Insulating cap for the end of one stator tooth, one at each end of twelve teeth: 240,000 a year. The coil is wound over it under tension.

Take the stack's end face as zero height, with x outward from the motor axis. The tooth is 2.6 mm wide from x = 10.6 to 16 and has 1 mm pits, 0.25 deep, at x = 12.5 and 16. Film 0.2 mm thick lines both flanks and stands 0.5 mm above the stack. The winding is 17 turns of 0.7 mm wire, up to 2 mm deep.

At the rear a circuit board lies at 3.5 mm height. It has a 1.1 mm notch round x = 16.75 and holes for the wire ends at x = 16, 2.1 mm to each side; the ends must stay there until soldered. At the front the nearest part is at 4 mm out to x = 11.6, and at 6.3 mm beyond that. The rotor is 19 mm across, and at the front the caps and coil ends must enter a 35 mm bore, though the stack itself is 36 mm across. Windings reach 132 °C.

At 132 °C and under winding tension the cap needs a stiff, heat-resistant insulator that fills thin walls: PBT with 30 % glass, moulded.

The wire bends over a crown 1.2 mm high with 0.7 mm radii, so no sharp steel corner touches it. An inner cheek 2.6 mm high and an outer one of 3.5 mm keep the turns in place; the outer one also carries the board. Rebates 0.5 mm deep under the crown take the film's edges, which closes the insulation at the corner.

Two studs of 0.95 mm enter the stack's pits by 0.2 mm and locate the cap until the coil holds it. In the outer cheek, two 0.7 mm channels open toward the coil through a mouth of about 0.6 mm, so the wire ends snap in and stand where the board's holes are. A 1 mm peg, 2 mm high, guides the board. One shape serves both ends, as the peg clears the front neighbour by 0.8 mm.

CAD program (build123d, mm):

```python
"""Half bobbin. It caps one end of a tooth, with studs in the stack's pits. At the rear its clips hold the coil's ends and its peg the connection board."""

import math
from build123d import *

FRAME = 40
HALF = FRAME / 2
SLOTS = 12
STATOR_D = 36
STATOR_BORE = 19.8
TOOTH_W = 2.6
SHOE_X = 10.6
YOKE_X = 16
TOOTH_EDGE = 180 / SLOTS
INTERLOCKS = [(12.5, 0), (16, 0)]
INTERLOCK_D = 1
INTERLOCK_H = 0.25
LINER_T, LINER_CUFF, PHASE_GAP = 0.2, 0.5, 0.2  # the gap lies between neighbouring coils
CROWN_H, CROWN_R, INNER_CHEEK_H, OUTER_CHEEK_H, BOBBIN_DRAFT = 1.2, 0.7, 2.6, 3.5, 0.5
OUTER_CHEEK_W = 8  # narrow enough to pass the small rib on the next tooth's edge that locks the two teeth together
BOBBIN_PEG_X, BOBBIN_PEG_D, BOBBIN_PEG_H, PEG_PLAY = 16.75, 1, 2, 0.05  # pegs that guide the connection board
COIL_X = (SHOE_X + LINER_T, YOKE_X - LINER_T)
WIRE_D = 0.7
COIL_END_AT = (16, 2.1)
POTTING_D = 34.8
BOTTOM = (Align.CENTER, Align.CENTER, Align.MIN)


def slope(length, angle):
    return length * math.tan(math.radians(angle))


def outline(corners, plane=Plane.XY):
    """A sketch through corners (x, y) or (x, y, radius)."""
    with BuildSketch() as sketch:
        Polygon(*[corner[:2] for corner in corners], align=None)
        for x, y, radius in (corner for corner in corners if len(corner) == 3):
            fillet(sketch.vertices().sort_by_distance((x, y, 0))[0], radius)
    face = sketch.sketch.face()
    return plane * (face if face.normal_at().Z > 0 else -face)


def section(corners):
    """Half a section, as (radius, z), to revolve about z."""
    return outline(corners, Plane.XZ)


def mirrored(corners):
    """Completes an outline that is symmetric about x."""
    return corners + [(x, -y, *radius) for x, y, *radius in reversed(corners)]


def drafted(corners, foot, height, angle):
    """A prism on z = foot whose sides lean in by the angle."""
    base = Plane.XY.offset(foot)
    with BuildPart() as prism:
        extrude(outline(corners, base), height)
        draft(prism.faces().filter_by(Plane.XY, reverse=True), base, math.copysign(angle, height))
    return prism.part


def peg(diameter, height):
    """It stands on z = 0, with a lead-in at its tip."""
    r = diameter / 2
    with BuildPart() as post:
        revolve(section([(0, 0), (r, 0), (r, height - 0.5), (r - 0.2, height), (0, height)]), Axis.Z)
    return post.part


def slot_edge(x):
    """How far a tooth's liner, bobbin and coil may reach toward its neighbour."""
    return slope(x, TOOTH_EDGE) - PHASE_GAP / 2


COIL_CORE_W = TOOTH_W + 2 * LINER_T
COIL_ENDS = [(COIL_END_AT[0], side * COIL_END_AT[1]) for side in (-1, 1)]
CHEEKS = [(mirrored([(x, slot_edge(x)) for x in (STATOR_BORE / 2 - 1, COIL_X[0])]), INNER_CHEEK_H),
          (mirrored([(x, OUTER_CHEEK_W / 2) for x in (COIL_X[1], STATOR_D / 2)]), OUTER_CHEEK_H)]


def cuff_room():
    """The rebates under the half bobbin that take the liners' cuffs."""
    with BuildPart() as room:
        with BuildSketch():
            with Locations(((SHOE_X + YOKE_X) / 2, 0)):
                Rectangle(YOKE_X - SHOE_X, HALF)
                Rectangle(YOKE_X - SHOE_X, TOOTH_W, mode=Mode.SUBTRACT)
        extrude(amount=LINER_CUFF)
    return room.part


inner, outer = COIL_X
guide = peg(BOBBIN_PEG_D, BOBBIN_PEG_H)
with BuildPart() as bobbin:
    with Locations(((inner + outer) / 2, 0)):
        Box(outer - inner + 0.2, COIL_CORE_W, CROWN_H, align=BOTTOM)
    fillet(bobbin.edges().filter_by(Axis.X).group_by(Axis.Z)[-1], CROWN_R)
    for corners, height in CHEEKS:
        add(drafted(corners, 0, height, BOBBIN_DRAFT))
    lean, bore = slope(OUTER_CHEEK_H, BOBBIN_DRAFT), STATOR_BORE / 2 + PEG_PLAY
    revolve(section([(bore, 0), (POTTING_D / 2, 0), (POTTING_D / 2 - lean, OUTER_CHEEK_H), (bore + lean, OUTER_CHEEK_H)]), Axis.Z, mode=Mode.INTERSECT)
    add(cuff_room(), mode=Mode.SUBTRACT)
    with Locations(*[(x, y, CROWN_H) for x, y in COIL_ENDS]):
        Cylinder(WIRE_D / 2, OUTER_CHEEK_H, align=BOTTOM, mode=Mode.SUBTRACT)
    with Locations((BOBBIN_PEG_X, 0, OUTER_CHEEK_H)):
        add(guide)
    with BuildSketch():
        with Locations(*INTERLOCKS):
            Circle((INTERLOCK_D - PEG_PLAY) / 2)
    extrude(amount=PEG_PLAY - INTERLOCK_H)

result = bobbin.part
```
